In a small servo with a plastic case, fixed 3 mm hardened steel pins carry the gears, and this piece holds a pin's end in the moulding and gives the gear beside it a face to run against. It goes into a moulded round seat, 5 mm across within 0.04 either way and 2.3 to 2.35 mm deep, and its running face must stand 0.1 to 0.2 mm out of the plastic. The pin slips in by hand and pushes sideways with up to 230 N at stall, in greased, dusty surroundings up to 40 °C; three go into each servo, so 15,000 a year.

A pin straight in the plastic would press on 3 x 2.3 mm, which is 33 MPa at 230 N. A ring that fills the 5 mm seat brings that down to 20 MPa and gives the gear a metal face to rub on.

I turn it from free-cutting brass bar, which runs well against steel with grease and suits 15,000 small rings. The bore is reamed to 3.01, so the pin slides in with hardly any play. The outside is 5.05 over its knurl, a press fit that bites into the moulding even when the seat comes out at the wide end of its band. At 2.5 mm long it fills the seat and stands 0.15 to 0.2 mm proud. All four edges are broken by 0.15, so either end can go in first.

The model, in FreeCAD:

```python
"""Pin bush."""

import FreeCAD as App
import Part
from FreeCAD import Vector

EDGE = 0.15
PIN_D = 3
PIN_SLIP = 0.01
BUSH_D = 5
BUSH_L = 2.5
BUSH_PRESS = 0.05


def turned(outline):
    """The round piece with the half section (r, z)."""
    points = [Vector(r, 0, z) for r, z in outline]
    section = Part.Face(Part.makePolygon(points + points[:1]))
    return section.revolve(Vector(0, 0, 0), Vector(0, 0, 1), 360)


def ring_outline(bore, outside, length, edge=EDGE):
    """Half section of a ring with all four edges broken."""
    a, b = bore / 2, outside / 2
    return [(a, edge), (a + edge, 0), (b - edge, 0), (b, edge), (b, length - edge), (b - edge, length), (a + edge, length), (a, length - edge)]


bush = turned(ring_outline(PIN_D + PIN_SLIP, BUSH_D + BUSH_PRESS, BUSH_L))

result = bush
Part.show(result)
```
